Air at up to 8 bar pushes this vane from alternate sides, three cycles a second at up to 60 °C, and the vane must turn that push into shaft torque. It sits on a steel shaft 11 mm across with two flats 9 mm apart and 18 mm long, centred on the chamber's middle, in a chamber of 36 mm bore with end walls at ±13.3 mm. The blade points away from the keyseat in the shaft's front end. A fixed seal rubs on its 17 mm hub within 70° of the side opposite the blade, axial seal lips at radius 8.1 to 8.5 mm reach 0.6 mm in from each end wall to meet the hub's ends, and a soft seal 5.4 mm thick will be moulded over the blade; yearly need is 8,000.

Bending at the blade's root governs. The air's force is 0.8 × 26.6 × 9.5 = 202 N, acting 4.75 mm out. On a root 4.1 mm thick and 22.9 mm long this gives 15 MPa nominal, reversed in every cycle. A 1.4 mm radius eases the step into the hub. The estimated peak of 23 MPa is close to the hot fatigue limit and must be tested.

- PBT-GF30 is moulded straight onto the shaft, so the flats carry the torque without a key or play.
- The blade tapers to 3.3 mm at radius 16.3 mm, which gives draft and leaves room for the seal's skin.
- Two 2.5 mm holes let the seal material run through and lock.
- The hub is 26.1 mm long. Its ends clear the walls by about 0.3 mm and press the axial lips in by about 0.3.
- The mould opens along the blade, which keeps the parting line off the fixed seal's track. The line still crosses the hub's ends, where the axial lips rub, so flash there must be trimmed flush. The two holes lie across the opening and need core pins drawn sideways.

CAD program (build123d, mm):

```python
"""Vane. Glass-filled polyester, moulded round the shaft's flats.

The shaft only cuts the bore here. In the mould it lies half a turn round, with its keyseat toward -X, opposite the blade.
"""

from math import radians, tan
from build123d import *

HUB_D = 17
HUB_L = 26.1                                        # its ends stay on the shaft seals' axial lips through the rotor's end play
BEARING_W = 5
BEARING_Z = 16.9
SHOULDER_PLAY = 0.1                                 # end play of the shaft's shoulders between the bearings
SHAFT_D, SHAFT_TIP, SHAFT_CHAMFER = 8, -40.5, 0.5
SHAFT_PLAY = 0.02                                   # the ends are g7 once plated
MIDDLE_D, SEAL_LEAD = 11, (0.85, 1.7)               # seal lands and their lead-in to DIN 3760
UNDERCUT_D, UNDERCUT_W = 7.6, 0.9
FLATS_AF, FLATS_L = 9, 18                           # drive the vane
SQUARE_AF, SQUARE_L, SHAFT_END, END_TAP_DEPTH = 6, 5.5, 32.5, 7.5  # rear end, tapped M3
SQUARE_ROOT_R = 1                                   # the square's flats run out in a radius
KEY_W, KEY_L, KEY_Z, KEYSEAT_DEPTH = 2, 12, -33, 1.2               # parallel key DIN 6885 A 2 x 2 x 12
KEY_PRESS = 0.02                                    # the keyseat is P9
MOULD_DRAFT = 0.5
BLADE_R, BLADE_L, BLADE_T, BLADE_DRAFT = 16.3, 23.2, 4.4, 3
BLADE_ROOT_R = 1.4                                  # the blade thickens toward the hub and runs into it in this radius
ANCHOR_D, ANCHOR_R, ANCHOR_PITCH = 2.5, 12.5, 10    # holes that key the seal to the blade
PITCH = {3: 0.5, 4: 0.7, 5: 0.8}
TAP_DRILL = {3: 2.5, 4: 3.3, 5: 4.2}
DRILL_POINT = 118
SHOULDER_Z = BEARING_Z - SHOULDER_PLAY / 2


def slope(angle):
    return tan(radians(angle))


def point_length(d):
    """How far a drill's point stands ahead of its full diameter."""
    return d / 2 / slope(DRILL_POINT / 2)


def drill_depth(m, thread_depth):
    """How deep the tap drill's full diameter goes under a blind thread."""
    return thread_depth + 1.6 * PITCH[m]


def turned(*points):
    """The solid of revolution about Z of an outline of (radius, z) corners."""
    with BuildPart(mode=Mode.PRIVATE) as solid:
        with BuildSketch(Plane.XZ):
            Polygon(*points, align=None)
        revolve(axis=Axis.Z)
    return solid.part


def drilled_hole(d, depth):
    """A blind hole that ends in the drill's point, down from z = 0."""
    return turned((0, 0), (0, -depth - point_length(d)), (d / 2, -depth), (d / 2, 0))


def tapped_hole(m, depth):
    """A blind thread over its tap drill, down from z = 0."""
    return turned((0, 0), (0, -depth), (m / 2, -depth), (m / 2, 0)) + drilled_hole(TAP_DRILL[m], drill_depth(m, depth))


def shaft_side(end):
    """Outline of the shaft from its middle to one end, as (radius, distance)."""
    land, journal, stub = MIDDLE_D / 2, SHAFT_D / 2, (SHAFT_D - SHAFT_PLAY) / 2
    shoulder, seat_end = SHOULDER_Z, BEARING_Z + BEARING_W
    return [(land, shoulder - SEAL_LEAD[1]), (land - SEAL_LEAD[0], shoulder), (UNDERCUT_D / 2, shoulder),
            (UNDERCUT_D / 2, shoulder + UNDERCUT_W), (journal, shoulder + UNDERCUT_W), (journal, seat_end),
            (stub, seat_end), (stub, end - SHAFT_CHAMFER), (stub - SHAFT_CHAMFER, end), (0, end)]


def make_shaft():
    """From bar that is sold hardened and tempered, at about 30 HRC."""
    with BuildPart() as shaft:
        add(turned(*[(r, -z) for r, z in reversed(shaft_side(-SHAFT_TIP))], *shaft_side(SHAFT_END)))
        with Locations((FLATS_AF, 0), (-FLATS_AF, 0)):
            Box(FLATS_AF, MIDDLE_D, FLATS_L, mode=Mode.SUBTRACT)
        with BuildSketch(Plane.XZ), Locations((SQUARE_AF / 2, SHAFT_END - SQUARE_L)):
            RectangleRounded(SHAFT_D, 2 * SQUARE_L, SQUARE_ROOT_R, align=Align.MIN)
        flat = extrude(amount=SHAFT_D, both=True, mode=Mode.PRIVATE)
        with PolarLocations(0, 4):
            add(flat, mode=Mode.SUBTRACT)
        with Locations((0, 0, SHAFT_END)):
            add(tapped_hole(3, END_TAP_DEPTH), mode=Mode.SUBTRACT)
        with BuildSketch(KEYSEAT):
            SlotOverall(KEY_L, KEY_W - KEY_PRESS)
        extrude(amount=KEY_W, mode=Mode.SUBTRACT)
    return shaft.part


KEYSEAT = Plane(origin=(SHAFT_D / 2 - KEYSEAT_DEPTH, 0, KEY_Z), x_dir=(0, 0, 1), z_dir=(1, 0, 0))


def vane_body():
    """Hub and blade; the blade points along X. The hub's ends are sealing faces out to their edges, and pass no seal on the way in."""
    with BuildPart(mode=Mode.PRIVATE) as body:
        with BuildSketch(Plane.YZ):
            Rectangle(2 * HUB_D, HUB_L)
        extrude(amount=HUB_D, both=True, taper=MOULD_DRAFT)
        Cylinder(HUB_D / 2, HUB_L, mode=Mode.INTERSECT)
        with BuildSketch(Plane.YZ.offset(MIDDLE_D / 2)):
            RectangleRounded(BLADE_T, BLADE_L, BLADE_T / 4)
        extrude(amount=BLADE_R - MIDDLE_D / 2, taper=BLADE_DRAFT)
        fillet(body.edges(Select.NEW), BLADE_ROOT_R)
    return body.part


with BuildPart() as vane:
    add(vane_body())
    with BuildSketch(Plane.XZ), Locations((ANCHOR_R, 0)), GridLocations(0, ANCHOR_PITCH, 1, 2):
        Circle(ANCHOR_D / 2)
    extrude(amount=BLADE_T, both=True, mode=Mode.SUBTRACT)
    add(make_shaft(), mode=Mode.SUBTRACT)

result = vane.part
```
